A delivery robot's suspension arm is halted at each end of its swing by a polyurethane buffer, and this piece ties one buffer to the welded aluminium frame. Measured from the buffer's axis, the face of a 10 mm frame rail stands 42 mm away, with an open notch in its edge 40.2 wide and 10 deep. Two upright 10 mm gussets, centred 20 to either side of the axis, stand on the buffer's side of the piece and are welded to it from 12 to 34 mm from the axis towards the rail, so the buffer's push pulls on these welds. The buffer is 25 in diameter with an M6 stud 10 long, and pushes along its axis with up to 5.1 kN. Count welded aluminium at 105 MPa. We need 1,200 a year, for dry indoor use.

The 5.1 kN wants to bend this piece off the rail, so I look at the bending first. It is a flat lug, laser-cut from 10 mm 6061 to weld to the frame. A tenon 40 wide fills the rail's notch and sets the lug's position. Next to the rail the lug spreads to 80, for a long weld.

Without the gussets the root would see 5100 x 42 / 1333 = 161 MPa, too much for welded metal. With them the free length is only 12 mm. There the tapered plate is 63 wide, and 5100 x 12 / 1050 gives 58 MPa.

The buffer screws into an M6 thread through the full 10 mm. It is tapped after welding, because the gussets are welded on only about 19 mm from its axis. From the thread's axis the lug runs on 15 mm and ends in round corners.

CAD program (build123d, mm):

```python
"""Stop lug. Holds a buffer at its origin; its tenon at +y lies in the rail, and its wide root is welded along it."""

from build123d import *

PLATE = 10
RAIL_X = 110
RAIL_OUT = RAIL_X + PLATE / 2
LUG_W, LUG_ROOT = 40, 80
ARM_X = 157


def outline(corners):
    """A sketch through corners (x, y) or (x, y, radius)."""
    with BuildSketch() as sketch:
        Polygon(*[c[:2] for c in corners], align=None)
        for x, y, radius in (c for c in corners if len(c) > 2):
            fillet(sketch.vertices().sort_by_distance((x, y, 0))[0], radius)
    return sketch.sketch


def mirrored(half):
    """The corners of a half and of its mirror image across x = 0."""
    return half + [(-c[0], *c[1:]) for c in reversed(half)]


def circles(points, d):
    """Holes in the sketch at hand."""
    with Locations(*points):
        Circle(d / 2, mode=Mode.SUBTRACT)


reach = ARM_X - RAIL_OUT
with BuildPart() as lug:
    with BuildSketch():
        add(outline(mirrored([(LUG_W / 2, -15, 10), (LUG_ROOT / 2, reach - PLATE, 5), (LUG_ROOT / 2, reach), (LUG_W / 2, reach), (LUG_W / 2, reach + PLATE)])))
        circles([(0, 0)], 6)
    extrude(amount=PLATE)

result = lug.part
```
